A cable hood on top of a motor needs a seal under its foot, against dust and splashes, on a case at up to 85 °C. Origin: midway between the hood's two screws; x runs rearward.

- The hood's foot runs from x = -16.1 to 5.5 and is 26 mm wide. Its last 0.85 mm is a heel that stands on the housing. A cable spout, 11 mm wide, reaches forward to x = -18.1.
- Round stops, 4 mm in diameter, lie 10 mm either side of the origin and hold the foot 1 mm above the housing.
- Through the middle come a circuit board's tongue (x = 0 to 1.6, y = -6.3 to 2.3), two thin wires as far back as x = 2.8, and an earth tag 4.2 mm wide, centred at y = 4.5, with its tail to x = -3.3.
- In front of these a small cable socket is stuck on top of the seal with silicone, from x = -9.4 to -4.8 and y = -3.4 to 4.8, and needs foam under it.

Quantity: 10,000 a year.

The hood's stops leave a 1 mm gap, so the seal is 1.5 mm closed-cell EPDM foam, which stands the case's 85 °C, squeezed by a third. It is a flat shape, cut from sheet. Along its narrowest strip, 1.15 mm, the 0.7 mm blades of a steel-rule die would leave only 0.45 mm of board between them, too little to hold them, so the die is milled from solid steel.

The outline follows the foot and stops 0.1 mm short of the heel, which has to reach the housing. In front it stands out by 0.5 mm as a bead. A tab, 10.2 mm wide, runs on under the spout, where the cable's seal can press on it.

The window is 8 mm long and 13.2 mm wide, from x = -4.6 to 3.4, and takes in the tongue, the wires and the earth tag, whose edge just reaches the window's side. It starts 0.2 mm behind the socket, which so has foam under all of it. Slots 4.2 mm wide, open to the sides, go round the stops, so the foam never lies under them and can't hold the hood up. Between slot and window 1.3 mm of foam is left, and behind the window 1.15 mm, the narrowest part of the seal.

The part in build123d (millimetres):

```python
"""Power gasket."""

from build123d import *

GASKET_T = 1.5
STOP_D = 4
GASKET_BEAD = 0.6  # the gaskets stand out as a bead along the hoods' fronts
HOOD_WALL = 1.3
POWER_SCREW_Y = 10
POWER_HOOD_BASE = (-16, 4.7, 12.9)
POWER_FOOT = 5.5
HEEL_T = 0.85
POWER_WINDOW = (-4.6, 3.4, 6.6)
POWER_D, POWER_ENTRY, POWER_HEADING = 7.5, (-15.2, 0, 6.6), 180
SPOUT_L, SPOUT_WALL, SPOUT_EDGE = 2.9, 0.9, 0.7
SEAL_WALL = 0.8


def hood_plan(front, rear, half, inset=0.0):
    with BuildSketch() as plan:
        with Locations(((front + rear) / 2, 0)):
            RectangleRounded(rear - front - 2 * inset, 2 * (half - inset), 0.6 if inset else 1)
    return plan.sketch


def scallops(y, d):
    """Slots round both hood screws, open to the sides."""
    with BuildSketch() as pair:
        with Locations((0, y + 3), (0, -y - 3)):
            SlotCenterToCenter(6, d, rotation=90)
    return pair.sketch


def along_lead(entry, heading, start, end, width):
    """A rectangle in a hood's plan, between two distances out from the lead's entry."""
    with BuildSketch() as plan:
        with Locations(Location(entry[:2], heading) * Pos((start + end) / 2, 0)):
            Rectangle(end - start, width)
    return plan.sketch


def spout_width(cable):
    return cable + 2 * (SEAL_WALL + SPOUT_WALL)


plan = hood_plan(POWER_HOOD_BASE[0], POWER_FOOT - HEEL_T - 0.1, POWER_HOOD_BASE[2])
window = POWER_WINDOW
screw_y = POWER_SCREW_Y
entry = POWER_ENTRY
heading = POWER_HEADING
cable = POWER_D

with BuildPart() as sheet:
    with BuildSketch():
        with Locations((0, 0), (-GASKET_BEAD, 0)):
            add(plan)
        add(along_lead(entry, heading, -HOOD_WALL, SPOUT_L - SPOUT_EDGE / 2, spout_width(cable) - SPOUT_EDGE))
        add(hood_plan(*window), mode=Mode.SUBTRACT)
        add(scallops(screw_y, STOP_D + 0.2), mode=Mode.SUBTRACT)
    extrude(amount=GASKET_T)

result = sheet.part
```
